- Guards the outlet of an 80 mm fan and passes the handle's pull to it. Datum: the fan's outlet face and axis.
- Fan: M4 screws arrive from behind on a 71.5 mm square, ending 4.2 mm ahead of its face.
- Housing: side walls 82.4 mm apart; catch tabs 16.7 mm ahead of the fan; a lid lip 40 mm above the axis.
- Floor 40.7 mm below the axis, with a 3.2 mm conductive foam strip that wants about 30% squeeze.
- Handle, 14.4 mm wide: its upper foot takes two 2.9 mm screws from behind, at ±3 mm, 35.7 mm above the axis. Its lower foot is held by an 8 mm wide steel bracket, welded to this part and reaching forward.
- Pull: 150 N, shared by the feet.
- 28 l/s must pass, with little leaking round the edges. No hole over 4 mm.
- Must ground to the housing. 100,000 a year.

Guard, duct and load path can be one shallow tray, folded from 0.6 mm DC01. The holes are gang-punched, and nickel plating follows the bracket's welding so the joint is covered too.

Holes of 3.6 mm on a staggered 4.35 x 3.73 mm pitch open 63% of the field. The webs are still 0.7 mm, thicker than the sheet, so they survive punching. The metal stays plain under the handle's feet, but for four holes that reach up to 1.4 mm under their edges.

The face stands 16.4 mm ahead of the fan, 0.3 mm behind the catch tabs. Flanges run back to the fan and duct the air. The side flanges stand 0.1 mm too wide on each side, 82.6 mm over both, to spring against the walls, seal and ground. The sharp corner of each rear bend is set 0.2 mm too wide, since its rounding takes back 0.1 mm: with the corner at 0.1 mm the flanges would only touch, by 0.006 mm. The lower flange leaves 2.3 mm for the foam, a 28% squeeze.

Four feet lie on the fan's face. Their collars give the M4 screws 1.5 mm of thread, where bare sheet would give less than one turn. At 38 N each, their bends may yield and need a test.

CAD program (FreeCAD, mm):

```python
"""Grille. y runs back from the housing's front, z up from its underside; the fan's outlet face is at y = 23.2, its axis at x = 0, z = 41.5."""

import FreeCAD as App
import Part
from FreeCAD import Vector
from math import cos, dist, radians, tan

W = 84
D = 109
T, R = 0.8, 0.4  # the housing's sheet, and the inside bend radius
X = W / 2
BAND = 81.5
EAR_X = 31.2
FAN_HOLES = 71.5
FAN_Z = 41.5
STAGE = 42.5
BORE_R = 38
STAGE_Y = (D - T - STAGE, D - T - 2 * STAGE)  # outlet faces of the intake and the exhaust stage
GRILLE_T, GRILLE_X, GRILLE_Y, GRILLE_Z = 0.6, 39.3, 6.8, (3.1, BAND)
GRILLE_BACK = STAGE_Y[1]  # its flanges lie on the fan's face and duct the air
FOOT_Y, FOOT_DROP, FOOT_COLLAR = 13.5, 1.4, 0.9  # four feet take the fan's screws; the lower two dip to clear their collars
HOLE_D, HOLE_PITCH, ROW_PITCH, COLUMNS, ROWS = 3.6, 4.35, 3.73, 18, 22
HANDLE_W = 14.4
HANDLE_L = 79.6
HANDLE_Z = 41
LEG = 7.2
OPENING = HANDLE_L - 2 * LEG
UPPER_SCREWS = [(x, HANDLE_Z + (HANDLE_L - LEG) / 2) for x in (-3, 3)]
BRACKET_W, BRACKET_T, BRACKET_Z, BRACKET_COLLAR = 8, 1.5, GRILLE_Z[0] + GRILLE_T, 1.3
FAN_CORNERS = [(x * FAN_HOLES / 2, y * FAN_HOLES / 2) for x in (-1, 1) for y in (-1, 1)]
FAN_SCREWS = [(x, FAN_Z + z) for x, z in FAN_CORNERS]


def across(axis, along, u, v):
    """The vector that reaches along an axis, and u, v square to it: y, z across x; x, z across y; x, y across z."""
    if axis == "x":
        return Vector(along, u, v)
    if axis == "y":
        return Vector(u, along, v)
    return Vector(u, v, along)


def fold(axis, start, end, path, t=T, r=R):
    """Folded sheet, given by the corners of its middle line, from start to end along an axis."""
    path = [Vector(*p) for p in path]

    def beside(point, way):
        """The point on the sheet's surface, to the left of the middle line."""
        return point + Vector(-way.y, way.x, 0) * (t / 2)

    def place(point):
        return across(axis, start, point.x, point.y)

    def line(a, b):
        return Part.LineSegment(place(a), place(b)).toShape()

    edges = []
    here = beside(path[0], (path[0] - path[1]).normalize())
    for side in (path, path[::-1]):  # up one surface and back down the other
        ways = [(b - a).normalize() for a, b in zip(side, side[1:])]
        first = beside(side[0], ways[0])
        edges.append(line(here, first))
        here = first
        for corner, way_in, way_out in zip(side[1:], ways, ways[1:]):
            half_angle = way_in.getAngle(way_out) / 2
            setback = (r + t / 2) * tan(half_angle)
            bend_in = beside(corner - way_in * setback, way_in)
            bend_out = beside(corner + way_out * setback, way_out)
            inward = (way_out - way_in).normalize()
            centre = corner + inward * ((r + t / 2) / cos(half_angle))
            middle = centre - inward * (bend_in - centre).Length
            edges.append(line(here, bend_in))
            edges.append(Part.Arc(place(bend_in), place(middle), place(bend_out)).toShape())
            here = bend_out
        last = beside(side[-1], ways[-1])
        edges.append(line(here, last))
        here = last
    return Part.Face(Part.Wire(edges)).extrude(across(axis, end - start, 0, 0))


def pads(start, end, places, w, h, r=0):
    """Rectangles of w x h, with corners of r, from start to end along y."""
    plates = [Part.makeBox(w, end - start, h, Vector(x - w / 2, start, z - h / 2)) for x, z in places]
    if r:
        plates = [p.makeFillet(r, [e for e in p.Edges if abs(e.tangentAt(e.FirstParameter).y) > 0.5]) for p in plates]
    return plates


def rounds(axis, start, end, places, d):
    """Cylinders from start to end along an axis."""
    way = across(axis, end - start, 0, 0)
    return [Part.makeCylinder(d / 2, abs(end - start), across(axis, start, u, v), way) for u, v in places]


def grille_holes():
    """Staggered holes, x and z; the outermost run round the bends. The handle's legs stand on lands left plain but for four holes at their edges."""
    middle = sum(GRILLE_Z) / 2
    holes = [((i - (COLUMNS - 1) / 2 + (0.25 if j % 2 == 0 else -0.25)) * HOLE_PITCH, middle + (j - (ROWS - 1) / 2) * ROW_PITCH) for i in range(COLUMNS) for j in range(ROWS)]

    def plain(x, z):
        corner = abs(x) > GRILLE_X - 2 and abs(z - middle) > middle - GRILLE_Z[0] - 2
        foot = abs(x) < HANDLE_W / 2 and abs(z - HANDLE_Z) > OPENING / 2 + 0.5
        return corner or foot or any(dist((x, z), screw) < 5.4 for screw in UPPER_SCREWS)

    return [hole for hole in holes if not plain(*hole)]


def grille_tray():
    t, zone, (low, high) = GRILLE_T, GRILLE_T + R, GRILLE_Z
    face, back, floor, roof = GRILLE_Y + t / 2, GRILLE_BACK - t / 2, low + t / 2, high - t / 2
    lower, upper, foot = FAN_Z - FAN_HOLES / 2, FAN_Z + FAN_HOLES / 2, GRILLE_X - zone - EAR_X
    root, knee = Vector(GRILLE_X - t / 2, face, 0), Vector(X - T - t / 2 + 0.2, back, 0)  # the rear bend's rounding takes back half of the 0.2
    half = fold("x", 0, GRILLE_X - zone, [(FOOT_Y, floor), (face, floor), (face, roof), (FOOT_Y, roof)], t)
    others = pads(FOOT_Y, GRILLE_BACK, [((EAR_X - 1) / 2, z) for z in (floor, roof)], EAR_X - 1, t)
    others.append(fold("x", EAR_X, EAR_X + foot, [(FOOT_Y, floor), (FOOT_Y + 1, floor), (back, floor - FOOT_DROP), (back, lower)], t))
    others.append(fold("x", EAR_X, EAR_X + foot, [(FOOT_Y, roof), (back, roof), (back, upper)], t))
    others += pads(GRILLE_BACK - t, GRILLE_BACK, [(EAR_X + 4.3, lower + 0.4), (EAR_X + 4.3, upper - 0.5)], 8.6, 6.4, 1)
    # the side flanges spring against the walls, and their lips shut the gap beside the fan
    others.append(fold("z", low + zone, high - zone, [(0, face), root, root + (knee - root) * 0.9], t))
    others.append(fold("z", lower + 5, upper - 5, [(root + knee) * 0.5, knee, (BORE_R, back)], t))
    for other in others:
        half = half.fuse(other)
    half = half.removeSplitter()

    tray = half.fuse(half.mirror(Vector(0, 0, 0), Vector(1, 0, 0))).removeSplitter()
    tray = tray.multiFuse(rounds("y", GRILLE_BACK - t - FOOT_COLLAR, GRILLE_BACK, FAN_SCREWS, 4 + t)).removeSplitter()
    tray = tray.cut(rounds("y", GRILLE_BACK - t - FOOT_COLLAR, GRILLE_BACK, FAN_SCREWS, 4))
    tray = tray.cut(rounds("y", GRILLE_Y, GRILLE_Y + t, UPPER_SCREWS, 3.1))
    return tray.cut(pads(GRILLE_Y, GRILLE_Y + zone + 1, [(0, BRACKET_Z + BRACKET_T + BRACKET_COLLAR + 0.3 - 3)], BRACKET_W + 0.4, 6, 0.3))


zone, holes = GRILLE_T + R, grille_holes()
side, low, high = GRILLE_X - zone, GRILLE_Z[0] + zone, GRILLE_Z[1] - zone
flange = GRILLE_Y + zone - radians(90) * (R + GRILLE_T / 2)  # where the face's edge would lie on an unbent flange
grille = grille_tray()
grille = grille.cut(rounds("z", low - zone, low, [(x, flange + low - z) for x, z in holes if z < low], HOLE_D))
grille = grille.cut(rounds("z", high, high + zone, [(x, flange + z - high) for x, z in holes if z > high], HOLE_D))
for s in (-1, 1):
    grille = grille.cut(rounds("x", s * side, s * X, [(flange + s * x - side, z) for x, z in holes if s * x > side - 1], HOLE_D))
grille = grille.cut(rounds("y", GRILLE_Y, GRILLE_Y + GRILLE_T, holes, HOLE_D))

result = grille.removeSplitter()
Part.show(result)
```
